Here is the folding arm of a six-rotor drone, seen as a beam. Distances are from its pivot. A fitting with a 16 mm seat holds it from 4 to 25 mm, with an M2.5 screw crossing at 21 mm. A 16 mm snap holder supports it at 50 mm. The rotor sits at 298 mm on two 5 mm wide clamps, centred at 276 and 320 mm.

The rotor lifts with up to 12 N. We accept 10 mm of lift at the rotor, because price comes first. The arm may weigh 25 g. Three motor wires run inside, each up to 4 mm across. Outdoor use, -10 to 50 °C. Order quantity is 8,000 a year.

Holders and clamps fix the outside at 16 mm, so wall and material are left to choose. Phenolic laminate tube with a 1 mm wall weighs about 21 g. Aluminium of the same size would weigh 41 g, and carbon costs much more.

Beyond the snap holder, 12 N × 248 mm gives 2,980 N mm. Over 166 mm³ that is 18 MPa, against the 50 I allow. Lift at the rotor is 12 × 248² × 298 / (3 × 7,000 × 1,331) = 8 mm, inside the 10 accepted. The 14 mm bore takes the wires, which pass either side of the cross screw.

The tube is sawn to 320 mm. It starts 4 mm from the pivot and ends at 324 mm, 1.5 mm past the outer clamp. The only other work is a 2.7 mm cross hole, 17 mm from the root end. It runs horizontally, so it lies where lifting bends the tube least.

The model, in CadQuery:

```python
"""Folding arm tube. It runs along x from its root end at x = 0, which lies 4 mm from the pivot; z is vertical."""

import cadquery as cq

M25_CLEAR = 2.7
TUBE_D = 16
ARM_WALL = 1
ARM_END_R = 366
ARM_PIVOT_R = 42
SOCKET_FLOOR_AT = 4
CROSS_SCREW_AT = 21
FOLDING_TUBE_L = ARM_END_R - ARM_PIVOT_R - SOCKET_FLOOR_AT
ROOT_HOLE_AT = CROSS_SCREW_AT - SOCKET_FLOOR_AT
d = TUBE_D
wall = ARM_WALL
length = FOLDING_TUBE_L
cross_holes = [ROOT_HOLE_AT]

piece = cq.Workplane("YZ").circle(d / 2).circle(d / 2 - wall).extrude(length)
holes = (
    cq.Workplane("XZ")
    .pushPoints([(x, 0) for x in cross_holes])
    .circle(M25_CLEAR / 2)
    .extrude(d, both=True)
)

result = piece.cut(holes)
```
